- Leads the cable of an optional tool along a robot's forearm, so that it can't hang into the works.
- The forearm is an aluminium tube, 75 mm outside, wall 2.5. No holes may be drilled in it, and its surface must stay unmarked.
- Tool cables are up to 6 mm thick and pull with about 20 N.
- The user must be able to shift the piece along the tube and turn it, with one small key and a spanner.
- It is slid on before the tube's ends are bonded, so it need not open fully.
- People work beside the arm: no sharp corners.
- 50 a year.

A clamp that neither drills nor scratches the tube suggests a plastic collar. At 50 a year I print it from PA12 powder: the material is tough enough to flex shut, and tumbling smooths the edges.

The collar is 16 wide and 4 thick round a 75 bore. One slit of 1.5 lets it close by about 0.5 mm in diameter, enough to take up the print's tolerance and grip. An M3 screw crosses the slit through a lug 14 thick, 7.5 outside the tube's surface, where head and nut clear the ring.

A quarter turn away stands an eye with an 8 mm hole for the 6 mm cable. Its centre is 7 outside the tube, which leaves 3 mm of plastic on either side of the cable. The pull is small, so the band holds by friction alone and can be moved once the screw is slackened.

The model, in CadQuery:

```python
"""Forearm band."""

import cadquery as cq

FORE_D = 75
BAND_W = 16
BAND_T = 4
CLEAR = {2.5: 2.9, 3: 3.4, 4: 4.5, 5: 5.5, 6: 6.6, 8: 9, 10: 11}

d = FORE_D

band = cq.Workplane("XY").circle(d / 2 + BAND_T).extrude(BAND_W / 2, both=True)

clamp = (
    cq.Workplane("XY")
    .box(20, 14, BAND_W)
    .edges("|Z")
    .fillet(2)
    .translate((d / 2 + 2, 0, 0))
)

lug = (
    cq.Workplane("XY")
    .center(0, -d / 2)
    .slot2D(28, 14, 90)
    .extrude(BAND_W / 2, both=True)
)

lug_hole = (
    cq.Workplane("XY")
    .center(0, -d / 2 - 7)
    .circle(4)
    .extrude(BAND_W, both=True)
)

inside = cq.Workplane("XY").circle(d / 2).extrude(BAND_W, both=True)

slit = cq.Workplane("XY").box(30, 1.5, 2 * BAND_W).translate((d / 2, 0, 0))

clamp_bore = (
    cq.Workplane("XZ")
    .center(d / 2 + 7.5, 0)
    .circle(CLEAR[3] / 2)
    .extrude(8, both=True)
)

result = (
    band.union(clamp)
    .union(lug)
    .cut(lug_hole)
    .cut(inside)
    .cut(slit)
    .cut(clamp_bore)
)
```
